- Joins the two steel plates of a switch's spring mechanism and keeps them parallel. The front plate is held by these four alone.
- Plates: 3 mm thick, 21 mm apart inside. Holes: 6 mm, opened to 8 mm at 45° on the outer faces.
- A slide passes 0.4 mm behind the rear plate, so nothing may stand proud there.
- A guard's foot lies flat on the front plate, over one of the four, so nothing may stand proud there either.
- Two of the four stand 29.8 mm from the main shaft's axis, where a cam sweeps out to 21.9 mm.
- Load: the springs turn the shaft with up to 12 N m through a roller about 26 mm from its axis. This pushes the front plate sideways with up to 12/0.026 = 460 N.
- The joint is never taken apart. Bench assembly with small presses.
- Quantity: 32,000 a year.

This is a spacer and a permanent fastener in one. The 10 mm body is 21 mm long, and its shoulders set the distance between the plates. Spigots of 6 mm pass through the holes and are staked into the countersinks. The 8 mm heads finish flush, which the slide 0.4 mm behind and the guard's foot in front need; a nut or a raised screw head would foul them. Countersunk screws could sit flush too, but would add eight screws and eight tapped holes to a joint that is never taken apart.

The model shows the pillar as staked. Its 8 mm heads would not enter the 6 mm holes, so it must be headed with plain spigots, 5.9 mm thick and 3.5 mm long. That gives the 95 mm³ that fills each hole and its countersink.

If the four share the 460 N equally, each takes about 115 N. Over half of the 21 mm gap that bends the 6 mm spigot with 115 x 10.5 = 1,210 N mm, about 57 MPa, which soft steel carries.

The body could be thicker, but 10 mm already gives the plate a shoulder 2 mm wide all round and leaves about 3 mm to the cam.

At 32,000 a year, heading from wire wastes almost nothing, and both spigots are extruded in the same process. C10C is soft enough for that and for the staking. Zinc plating protects it.

The model, in FreeCAD:

```python
"""Pillar, drawn as staked; it is headed with plain spigots, 5.9 thick and 3.5 long."""

import FreeCAD as App
import Part
from FreeCAD import Vector

PLATE_THICK = 3
REAR_PLATE_Z = 3.5
FRONT_PLATE_Z = 27.5
PLATES_APART = FRONT_PLATE_Z - REAR_PLATE_Z - PLATE_THICK
PILLAR, PILLAR_SPIGOT, PILLAR_HEAD = 10, 6, 8


def both_halves(upper):
    """The corners of an outline that is symmetric about the x axis."""
    return upper + [(x, -y) for x, y in reversed(upper)]


def turned(profile):
    """Revolves corners of radius and height about z."""
    points = [Vector(r, 0, z) for r, z in profile]
    face = Part.Face(Part.makePolygon(points + points[:1]))
    return face.revolve(Vector(0, 0, 0), Vector(0, 0, 1), 360)


end, flare = PLATES_APART / 2 + PLATE_THICK, (PILLAR_HEAD - PILLAR_SPIGOT) / 2
pillar = turned(both_halves([
    (0, end),
    (PILLAR_HEAD / 2, end),
    (PILLAR_SPIGOT / 2, end - flare),
    (PILLAR_SPIGOT / 2, PLATES_APART / 2),
    (PILLAR / 2, PLATES_APART / 2),
]))

result = pillar
Part.show(result)
```
